Two fans behind the rear wall of an incubator's chamber draw their air through a box at the top of that wall, which has to let air in and keep fingers out. From the wall's front face, the machine's middle and the height of the fans' centres, the fans' 56 mm openings lie 70 mm to each side, and M3 threads behind the wall lie 146 mm to each side, 24 mm above and below; a separate floor, 264.4 mm wide, closes the box from below, its underside falling from 13 mm below the centres, 101 mm in front of the wall, to 33 mm below at the wall. Flask necks swing to within 118 mm of the wall and screws overhead end 35 mm above the centres; the air reaches 80 °C, surfaces are wiped with detergent and 70% ethanol, and the yearly need is 1,500.

I fold front, top and both sides from one sheet of 1.5 mm DC01, so the box needs no welding. It is laser-cut, bent on the brake and powder-coated.

The front stands 103 mm from the wall, which leaves 15 mm to the swinging flask necks. The sides are 268 mm apart outside and 265 mm inside, so the floor has 0.3 mm of play at each edge.

Twelve slots of 79.5 × 4.5 mm let the air in and are too narrow for a finger. Together they open about 42 cm², against 49 cm² for the two fan openings, so the flow is to be tested. The webs between them are at least 3.5 mm, more than twice the sheet.

At the wall the sides turn outward into 20 mm ears for the four screws, where a screwdriver reaches them from the front. The top stops 0.3 mm short of the wall, so the ears seat first.

CAD program (build123d, mm):

```python
"""Air box, where it stands in the machine: x = 0 is the machine's middle, y = 536 the wall's front face with y growing
toward the rear, and z = 370 the height of the fans' centres."""

from math import copysign, radians, tan
from build123d import *

UP = (0, 0, 1)
FRONT = (0, -1, 0)
REAR = (0, 1, 0)
LEFT = (-1, 0, 0)
HANDS = (-1, 1)
UNDER = (Align.CENTER, Align.CENTER, Align.MAX)
CLEAR = {3: 3.4, 4: 4.5, 5: 5.5, 6: 6.6}  # clearance holes
SHEET = 1.5
WALL_Y = 536
BOX_Y, BOX_HALF, BOX_TOP, BOX_LOW, BOX_HEEL = 433, 134, 402, 357, 337
BOX_SLOT, BOX_PITCH, BOX_SLOTS_Z = (79.5, 4.5), (85.5, 8), 381.5
EAR = 22


def at(point, way=UP, x=None):
    """A place whose z axis points along way."""
    return Plane(point, x_dir=x, z_dir=way).location


BOX_SCREWS = [at((s * 146, WALL_Y - SHEET, z), FRONT) for s in HANDS for z in (346, 394)]


def holes(places, d, depth=12, sink=None, point=False):
    """Holes from each place inward, countersunk if sink is given."""
    with BuildPart(mode=Mode.PRIVATE) as drill:
        Cylinder(d / 2, depth, align=UNDER)
        if sink:
            Cone(0, sink / 2, sink / 2, align=UNDER)
        if point:
            with Locations((0, 0, -depth)):
                Cone(0, d / 2, 0.3 * d, align=UNDER)
    add([place * drill.part for place in places], mode=Mode.SUBTRACT)


def plate(plane, outline, t):
    with BuildPart() as sheet:
        with BuildSketch(plane):
            Polygon(*outline, align=None)
        extrude(amount=t, dir=plane.z_dir)
    return sheet.part


def flange(plane, a, b, t, *legs, wider=0):
    """Folds the edge a-b of a sheet that lies on plane, to the left of a-b, with an inside radius of t and a relief
    at each end. Each leg is (angle, length), measured between the sharp corners of the face on plane."""
    a, b = (plane.from_local_coords(p) for p in (a, b))
    along, long = (b - a).normalized(), (b - a).length
    backs = [t * (2 if angle > 0 else 1) * tan(radians(abs(angle) / 2)) for angle, _ in legs] + [0]
    edge = Plane((a + b) / 2 + plane.z_dir * t / 2, along, along.cross(plane.z_dir)).offset(-backs[0])
    extrude(Face.make_rect(long + 6 * t, t, edge), backs[0] + t, edge.z_dir, mode=Mode.SUBTRACT)
    for k, (angle, leg) in enumerate(legs):
        centre = Pos(0, copysign(1.5 * t, angle))
        revolve(Face.make_rect(long, t, edge), Axis((edge.location * centre).position, along * -copysign(1, angle)), abs(angle))
        edge = Plane(edge.location * centre * Rot(-angle, 0, 0) * centre.inverse())
        flat = leg - backs[k] - backs[k + 1]
        extrude(Face.make_rect(long + 2 * wider, t, edge), flat, edge.z_dir)
        edge = edge.offset(flat)


front, wing, neck = Plane((0, BOX_Y, 0), LEFT, REAR), Plane.YZ.offset(-BOX_HALF), BOX_Y + 10
top, ear = BOX_TOP - 2 * SHEET, WALL_Y - SHEET
with BuildPart() as box:
    add(plate(front, [(0, BOX_LOW), (BOX_HALF, BOX_LOW), (BOX_HALF, BOX_TOP), (0, BOX_TOP)], SHEET))
    flange(front, (BOX_HALF, BOX_LOW), (BOX_HALF, top), SHEET, (90, neck - BOX_Y))
    flange(front, (BOX_HALF - 2 * SHEET, BOX_TOP), (0, BOX_TOP), SHEET, (90, WALL_Y - BOX_Y - 0.3))
    add(plate(wing, [(neck, BOX_LOW), (ear - 5, BOX_HEEL), (ear, BOX_HEEL), (ear, BOX_TOP), (neck, BOX_TOP)], SHEET))
    flange(wing, (ear, BOX_HEEL), (ear, BOX_TOP), SHEET, (-90, EAR - 2))
    holes(BOX_SCREWS, CLEAR[3], 3)
    mirror(about=Plane.YZ)
    with BuildSketch(front):
        with Locations((0, BOX_SLOTS_Z)):
            with GridLocations(*BOX_PITCH, 3, 4):
                SlotOverall(*BOX_SLOT)
    extrude(amount=SHEET, mode=Mode.SUBTRACT)

result = box.part
```
